The last axis of a welding robot turns the tool. This part carries the tool and is driven by a bevel pinion. Distances are from the wrist's bend axis, along the spindle.

- Tool face at 85 mm, to ISO 9409-1-40-4-M6: four M6 on 40 mm, a 25 mm pilot and a 6 mm pin hole.
- Two ball bearings, 15 × 32 × 9 mm, at 34 to 43 and 59 to 68 mm. A sleeve stands between their inner rings.
- A lip seal for a 20 mm shaft, between 69 and 73 mm. The cap round it ends at 74 mm.
- Pinion: bore 10 mm, ending at 34 mm. Its teeth bear at 17 mm, on a mean radius of 10.1 mm. It is already in the housing when the spindle comes in from the front.
- Peaks: 14 N m of turning and 26 N m of bending at the bearings.
- The drive must hold even if a press fit slips.
- The tool's zero must be visible. The cap has a dot on its side for this, at 71 mm.

400 robots a year, one in each.

Because everything is assembled from the front, the diameters step down one way: 50, 20, 15 and 10 mm. One press stroke takes the spindle through seal, bearings and sleeve into the pinion, until the shoulder at 68 mm meets the front bearing.

Flange and shaft are one piece, turned from 42CrMo4. The seats of pinion, bearings and seal are ground last. Bending gives 26,000 / 331 = 79 MPa at 15 mm. The tighter spot is the 10 mm end, where a 3 mm cross hole takes a pin that backs the pinion's press fit. There 14 N m gives 96 MPa of shear. The teeth add bending, as they push sideways with 14,000 / 10.1 = 1390 N. The step at 34 mm is 17 mm away. That is 23.6 N m, or 23,600 / 98 = 240 MPa of bending. With 71 MPa of shear it makes 270 MPa. The hole, at 24 mm, is only 7 mm away, but when its mouths lie in line with the push, it leaves 48 of the 98 mm³. If the pinion's hub takes no share, that is 9700 / 48 = 200 MPa of bending, and 260 MPa with the shear, no more than at the step. A 4 mm hole at 27 mm would leave 31.5 mm³ for 13.9 N m, and come to 480 MPa. A heavy-duty coiled pin of 3 mm still bears 38 N m.

The corner of the step at 34 mm has a radius of 0.5 mm, as a sharp corner starts cracks under a load that reverses. With the radius, bending peaks there at about twice the 240 MPa. Hence the alloy steel, which yields at about 650 MPa when quenched and tempered. The 0.1 mm that a sharp tool leaves would make it about three times, past yield. The pinion's designer is asked for a chamfer of 0.7 mm on the bore, to clear the radius, and for the same 3 mm cross hole at 24 mm. Yield says nothing of endurance, so a spindle with its pinion must also run under reversing peaks before the series starts.

The flange is 9 mm thick, so the M6 threads run right through it, with a pilot 4 mm deep in its face. It starts at 76 mm, 2 mm ahead of the cap. A dot on its rim marks zero when it is in line with the cap's.

The part in build123d (millimetres):

```python
"""Spindle."""

import math
from typing import NamedTuple
from build123d import *

FLANGE_X = 85  # wrist centre to tool flange
LEAD_IN = 0.5
TIGHT = 0.012
PITCH = {3: 0.5, 4: 0.7, 5: 0.8, 6: 1, 8: 1.25, 10: 1.5, 12: 1, 16: 1.5, 25: 1.5}  # M12, M16 and M25 are fine threads
DRILL_POINT = 140


def polar(r, angle, centre=(0, 0)):
    return (centre[0] + r * math.cos(math.radians(angle)), centre[1] + r * math.sin(math.radians(angle)))


def ring_of(pcd, count, start=0):
    return [polar(pcd / 2, start + 360 * k / count) for k in range(count)]


def above(z):
    return Plane.XY.offset(z)


def ahead(x, z=0):
    return Plane((x, 0, z), (0, 1, 0), (1, 0, 0))


class Holes(NamedTuple):
    """Like holes, sunk from a plane that looks out of the piece. kind: drill, ream or tap. head: counterbore (d, depth). sink: countersink's diameter."""
    plane: Plane
    at: list
    d: float
    depth: float
    kind: str = "drill"
    head: tuple = ()
    sink: float = 0

    @property
    def pilot(self):
        """Diameter and depth of the drill that goes first."""
        if self.kind == "tap":
            return round(self.d - PITCH[self.d] + 0.01, 1), self.depth + 2 * PITCH[self.d]
        return (round(self.d) - 0.25, self.depth + 1) if self.kind == "ream" else (self.d, self.depth)

    def places(self, lift=0):
        return [self.plane.location * Pos(x, y, lift) for x, y in self.at]


def zero_mark(plane, at=((0, 0),), depth=1):
    """A dot on each side of a joint. In line, they give its zero within half a motor turn, and the resolver gives the rest"""
    return Holes(plane, at, 2, depth)


class Round(NamedTuple):
    """A turned shape along z. outside and bore read z, d, z, d, ..., z; a groove is (d, from, to)."""
    outside: tuple
    bore: tuple = ()
    grooves: tuple = ()

    def corners(self, inside=False):
        """(r, z) along the outside or the bore, with a lead-in on every edge that stands out."""
        row, out, points = (self.bore, -1, []) if inside else (self.outside, 1, [])
        if not row:
            return [(0, self.outside[0]), (0, self.outside[-1])]
        zs, rs = row[::2], [d / 2 for d in row[1::2]]
        thin = self.bore and min(self.outside[1] - self.bore[1], self.outside[-2] - self.bore[-2]) < 5
        c = 0.3 if thin else LEAD_IN
        for k, r in enumerate(rs):
            for z, way, other in ((zs[k], 1, k - 1), (zs[k + 1], -1, k + 1)):
                proud = r > 0 and (not 0 <= other < len(rs) or out * (r - rs[other]) > 1.5 * c)
                points += [(r - out * c, z), (r, z + way * c)][::way] if proud and zs[k + 1] - zs[k] > 3 * c else [(r, z)]
        return points


def spun(points):
    """The solid of revolution of an (r, z) outline."""
    with BuildPart() as solid:
        with BuildSketch(Plane.XZ):
            Polygon(*points, align=None)
        revolve(axis=Axis.Z)
    return solid.part


def turned(shape):
    with BuildPart() as solid:
        add(spun(shape.corners() + shape.corners(inside=True)[::-1]))
        for d, z0, z1 in shape.grooves:
            add(tube(d + 4, d, z0, z1), mode=Mode.SUBTRACT)
    return solid.part


def tube(d, bore, z0, z1):
    return spun([(bore / 2, z0), (d / 2, z0), (d / 2, z1), (bore / 2, z1)])


def cut(*rooms):
    add(list(rooms), mode=Mode.SUBTRACT)


def drill(*rows):
    """Sinks rows of holes into the part that is being built."""
    for row in rows:
        r, (d, deep) = row.d / 2, row.pilot
        points = [(0, -deep - d / 2 / math.tan(math.radians(DRILL_POINT / 2))), (d / 2, -deep)]
        points += [(d / 2, -row.depth), (r, -row.depth)] if d != row.d else []
        if row.head:
            points += [(r, -row.head[1]), (row.head[0] / 2, -row.head[1]), (row.head[0] / 2, 0)]
        else:
            points += [(r, r - row.sink / 2), (row.sink / 2, 0)] if row.sink else [(r, 0)]
        room = spun(points + [(0, 0)])
        cut(*[place * room for place in row.places()])


def drilled(shape, *rows):
    """A turned piece with its holes."""
    with BuildPart() as piece:
        add(turned(shape))
        drill(*rows)
    return piece.part


NOSE_X = 68
SPINDLE_SEAT = 34
STEP_RADIUS = 0.5  # in the corner where the pinion ends; the pinion's bore needs a chamfer of 0.7 to clear it
SPINDLE = Round((16, 10 + TIGHT, SPINDLE_SEAT, 15 + TIGHT, NOSE_X, 20, 76, 50, FLANGE_X), (16, 0, FLANGE_X - 4, 25, FLANGE_X))  # tool flange ISO 9409-1-40-4-M6
TOOL_TAPS = Holes(above(FLANGE_X), ring_of(40, 4, 45), 6, 12, "tap")
TOOL_DOWEL = Holes(above(FLANGE_X), [(0, 20)], 6, 10, "ream")
PINION_PIN = Holes(ahead(10, 24), [(0, 0)], 3, 21, "ream")  # the pinion's press fit holds 27 N m, nearly twice the peak, and a hardened coiled pin, which bears 38 N m, backs it
FLANGE_MARK = zero_mark(ahead(25, FLANGE_X - 6))
CELL = Rot(0, 0, 90)  # the robot faces +x in its own frames, and +y where it stands


def way(frame, x=0, y=0, z=1):
    return [round(v, 6) for v in (CELL * frame * Pos(x, y, z)).position - (CELL * frame).position]


def lift(frame, z):
    return frame * Pos(0, 0, z)


with BuildPart() as spindle:
    add(drilled(SPINDLE, TOOL_TAPS, TOOL_DOWEL, PINION_PIN, FLANGE_MARK))
    rims = spindle.edges().filter_by(GeomType.CIRCLE).filter_by_position(Axis.Z, SPINDLE_SEAT - 0.1, SPINDLE_SEAT + 0.1)
    fillet(rims.group_by(SortBy.RADIUS)[0], STEP_RADIUS)

result = spindle.part
```
